This is the body of a 2 L Erlenmeyer culture flask with a screw cap. Depths are measured down from the rim.

- Holds 2 L of visible liquid, marked every 200 mL or finer.
- Fits a shaker clamp for 160 to 168 mm. Rim at most 290 mm above the bench.
- Neck thread: right hand, one start, two turns, pitch 4.23 mm, root 50 mm, crest 53 mm, 2.4 mm wide at the root. Flanks 10° (facing down) and 45°. The crest's lower edge climbs from 12.96 to 4.5 mm depth.
- The cap's gasket covers diameters 42 to 50 mm. Inside it, a 42.2 mm ring hangs 2.4 mm into the mouth.
- The cap's skirt, 60.5 mm wide, ends at 36.4 mm depth.
- Lifted full by the neck: 22.5 N.
- Stands on a 10° slope.
- Mass up to 310 g.
- Steam at 121 °C, empty.
- 60,000 a year.

Visible contents and steam at 121 °C lead to polycarbonate, blown from a parison. A 46 mm parison passes inside the 47 mm neck, so its weld crosses neither thread nor rim. The weld lies on the base, which is raised 3 mm and grooved 1 mm along the parting to keep it off the bench.

The body is 163 mm across for the clamp. A cone of 17.2° half angle puts 2 L at about 171 mm. The 24 mm heel radius limits thinning and still leaves a standing ring of 57.5 mm radius. The 2 mm skin, about 1,000 cm², weighs roughly 240 g, which leaves room for extra resin at the heel.

The mouth is bored to 46 mm, clear of the cap's ring. The rim's edges are rounded and chamfered to leave a 0.6 mm land, which presses into the gasket with little force. A hollow bead, 60 mm across and 14 mm high with 45° sides, catches the fingers; its upper end lies 1.5 mm below the skirt. A flange 2.5 mm thick and 6.5 mm proud of the neck could not be blown, as two 2 mm skins do not fold into a 2.5 mm slot. The bead drains when the flask stands, but holds back less than 1 mL of a pour. Ticks start at 600 mL, the first hundred on the straight cone. Figures 5 mm high stand beside the long ticks, as bare ticks would tell nobody that the lowest means 600 mL.

CAD program (CadQuery, mm):

```python
"""Flask. Z runs up from the bench; the rim, from which the brief measures depths, is at Z = 262.4."""

from math import cos, pi, radians, sin, tan
import cadquery as cq

THREAD_D, PITCH, TURNS = 53, 4.23, 2
THREAD_W, LOAD_FLANK, BACK_FLANK, RAMP = 2.4, 10, 45, 25  # a ridge's width at its root, its flanks' slopes and that of its ends
ROOT_R, LIP_H, RIM_EDGE, LEAD_IN = 25, 4.5, 0.8, 0.6  # the neck at the thread's root, the rim's height over the upper end of the crest's lower edge, and the rim's two edges
BODY_R, HEEL_R, CONE = 81.5, 24, 17.2  # CONE is the half angle
WALL = 2  # the full wall also stands under the thread's root
BASE_RISE, BASE_FLAT_R, BASE_BLEND = 3, 23, 10
BASE_FOOT_R = 34
RELIEF_L, RELIEF_R, RELIEF_H = 82, 8, 1  # a shallow groove along the parting keeps the tail's weld off the bench
GATE_R, GATE_RING_R, GATE_H = 4, 10, 0.5
NECK_R, NECK_BLEND = 23.5, 20
FLARE_H = 12  # under the skirt the neck widens gently to the thread's root, so that its bore has no ledge
BEAD_R, BEAD_Z, BEAD_BLEND = 30, 224.5, 3  # the hollow bead that catches the fingers: its crest, its upper end and its blends
SEAM_R, SEAM_H = 0.3, 0.15
TICKS_ML = range(600, 2001, 100)
TICK_X, TOP_TICK_X, TICK_LONG, TICK_SHORT, TICK_R, TICK_H = -21, -25, 10, 5.5, 0.55, 0.4
FIGURE_H, FIGURE_W, FIGURE_LINE, FIGURE_GAP = 5, 3.2, 0.8, 1.2
FIGURES = {  # each figure as one line through a grid, 1 wide and 2 high
    "0": [(0, 0), (0, 2), (1, 2), (1, 0), (0, 0)],
    "1": [(1, 0), (1, 2)],
    "2": [(0, 2), (1, 2), (1, 1), (0, 1), (0, 0), (1, 0)],
    "4": [(0, 2), (0, 1), (1, 1), (1, 2), (1, 0)],
    "6": [(1, 2), (0, 2), (0, 0), (1, 0), (1, 1), (0, 1)],
    "8": [(1, 1), (0, 1), (0, 0), (1, 0), (1, 2), (0, 2), (0, 1)],
}
GASKET_T = 2
SQUEEZE = 0.4
CAP_H = 41
CAP_GAP = 1.5
TOP_T = 3
CAP_Z = BEAD_Z + CAP_GAP
SEAT_Z = CAP_H - TOP_T
RIM_Z = CAP_Z + SEAT_Z - GASKET_T + SQUEEZE
THREAD_TOP = RIM_Z - LIP_H
THREAD_END = THREAD_TOP - TURNS * PITCH
TAPER = tan(radians(CONE))
FOOT_R = BODY_R - HEEL_R + HEEL_R / tan(radians(45 - CONE / 2))  # where the cone would meet the bench


def thread(root, crest, turns):
    """A buttress ridge that starts at the back. The neck's flat flank faces down, and the cap's lies under it."""
    way, depth = (1 if crest > root else -1), abs(crest - root)
    load, back = tan(radians(LOAD_FLANK)), tan(radians(BACK_FLANK))
    foot, land = root - way * THREAD_W / 10, THREAD_W - depth * (load + back)  # the foot lies inside the wall
    heel, toe = ((r - THREAD_D / 2) * load for r in (foot, crest))
    ridge = (
        cq.Workplane("XZ")
        .polyline([(foot, heel), (crest, toe), (crest, toe + way * land), (foot, toe + way * (land + abs(crest - foot) * back))])
        .close()
        .sweep(cq.Wire.makeHelix(PITCH, turns * PITCH, crest), isFrenet=True)
    )
    for z, end in (0, 1), (turns * PITCH, -1):  # both ends run out in a ramp
        ramp = (
            cq.Workplane()
            .box(THREAD_W, 4 * THREAD_W, PITCH)
            .translate((way * THREAD_W / 2, 0, 0))
            .rotate((0, 0, 0), (0, 0, 1), -way * end * RAMP)
            .translate((foot, 0, z + way * THREAD_W / 2))
        )
        ridge = ridge.cut(ramp)
    return ridge.rotate((0, 0, 0), (0, 0, 1), 90).translate((0, 0, THREAD_END))


def flask_body():
    """Raised base with a shallow ring groove round its middle, heel, cone, hollow bead, neck and finish."""
    tip = BEAD_R + BEAD_BLEND * (2**0.5 - 1)  # the bead's corner before it is blended; both its sides slope at 45°
    tip_z = BEAD_Z - (tip - NECK_R)
    waist_z = (FOOT_R - tip + tip_z) / (1 + TAPER)  # where the bead's lower side meets the cone
    blends = {
        (BASE_FLAT_R, BASE_RISE): BASE_BLEND,
        (BASE_FOOT_R, 0): BASE_BLEND,
        (FOOT_R, 0): HEEL_R,
        (FOOT_R - waist_z * TAPER, waist_z): BEAD_BLEND,
        (tip, tip_z): BEAD_BLEND,
        (NECK_R, BEAD_Z): BEAD_BLEND,
        (ROOT_R, BEAD_Z + FLARE_H): NECK_BLEND,
    }
    gate_ring = (
        cq.Workplane()
        .moveTo(GATE_R, BASE_RISE)
        .threePointArc(((GATE_R + GATE_RING_R) / 2, BASE_RISE + GATE_H), (GATE_RING_R, BASE_RISE))
        .close()
        .val()
    )
    profile = (
        cq.Sketch()
        .polygon([(0, BASE_RISE), *blends, (ROOT_R, RIM_Z), (0, RIM_Z), (0, BASE_RISE)])
        .face(gate_ring, mode="s")
    )
    for corner, radius in blends.items():
        profile = profile.reset().vertices(cq.selectors.NearestToPointSelector((*corner, 0))).fillet(radius)
    return cq.Workplane("XZ").placeSketch(profile.reset()).revolve()


def weld_relief(grow=0):
    """The groove across the base, or with one wall more the swelling that it leaves inside."""
    x, r = RELIEF_L / 2, RELIEF_R + grow
    return (
        cq.Workplane(origin=(0, 0, RELIEF_H - RELIEF_R))
        .moveTo(-x - r, 0)
        .threePointArc((-x - r * cos(pi / 4), r * sin(pi / 4)), (-x, r))
        .lineTo(x, r)
        .threePointArc((x + r * cos(pi / 4), r * sin(pi / 4)), (x + r, 0))
        .close()
        .revolve(360, (0, 0), (1, 0))
    )


def flask_room():
    skin = flask_body().faces(">Z").shell(-WALL)
    return flask_body().cut(skin).cut(weld_relief(WALL))


def tick_heights():
    """The level of each volume: what the heel holds, and a frustum above it."""
    z0 = 1.5 * HEEL_R
    r0 = FOOT_R - z0 * TAPER - WALL / cos(radians(CONE))
    below = cq.Workplane().box(2 * FOOT_R, 2 * FOOT_R, z0, centered=(True, True, False))
    heel = flask_room().intersect(below).val().Volume()
    return {ml: z0 + (r0 - (r0**3 - 3 * TAPER * (1000 * ml - heel) / pi) ** (1 / 3)) / TAPER for ml in TICKS_ML}


def torus(major, minor, z):
    return cq.Workplane(obj=cq.Solid.makeTorus(major, minor, cq.Vector(0, 0, z), cq.Vector(0, 0, 1)))


def tick(ml, z):
    """One mark of the scale, engraved in the mould: long at every 200 mL."""
    x = TOP_TICK_X if ml == TICKS_ML[-1] else TICK_X
    length = TICK_SHORT if ml % 200 else TICK_LONG
    window = cq.Workplane(origin=(x, -BODY_R, z)).box(length, BODY_R, 4 * TICK_R, centered=(False, False, True))
    return torus(FOOT_R - z * TAPER + TICK_H - TICK_R, TICK_R, z).intersect(window)


def figures(ml, z):
    """The number beside a long tick, standing as far out of the cone as the tick does."""
    across, up = FIGURE_W - FIGURE_LINE, (FIGURE_H - FIGURE_LINE) / 2
    left = (TOP_TICK_X if ml == TICKS_ML[-1] else TICK_X) + TICK_LONG + FIGURE_GAP
    bars = []
    for place, figure in enumerate(str(ml)):
        x = left + place * (FIGURE_W + FIGURE_GAP)
        for (x0, z0), (x1, z1) in zip(FIGURES[figure], FIGURES[figure][1:]):
            corner = cq.Vector(x + min(x0, x1) * across, -BODY_R, z - FIGURE_H / 2 + min(z0, z1) * up)
            bars.append(cq.Solid.makeBox(abs(x1 - x0) * across + FIGURE_LINE, BODY_R, abs(z1 - z0) * up + FIGURE_LINE, corner))
    cone = cq.Solid.makeCone(FOOT_R + TICK_H, TICK_H, FOOT_R / TAPER)
    return cq.Workplane(obj=bars[0].fuse(*bars[1:]).clean().intersect(cone))


def flask_outside():
    """The flask as its mould forms it, before it is hollow."""
    flask = (
        flask_body()
        .faces(">Z")
        .edges()
        .fillet(RIM_EDGE)
        .union(torus(BODY_R + SEAM_H - SEAM_R, SEAM_R, HEEL_R))  # seam round the heel
        .cut(weld_relief())
    )
    for ml, z in tick_heights().items():
        flask = flask.union(tick(ml, z))
        if ml % 200 == 0:
            flask = flask.union(figures(ml, z))
    return flask.union(thread(ROOT_R, THREAD_D / 2, TURNS))


result = (
    flask_outside()
    .cut(flask_room())
    .faces(">Z")
    .edges(cq.selectors.RadiusNthSelector(0))
    .chamfer(LEAD_IN)
)
```
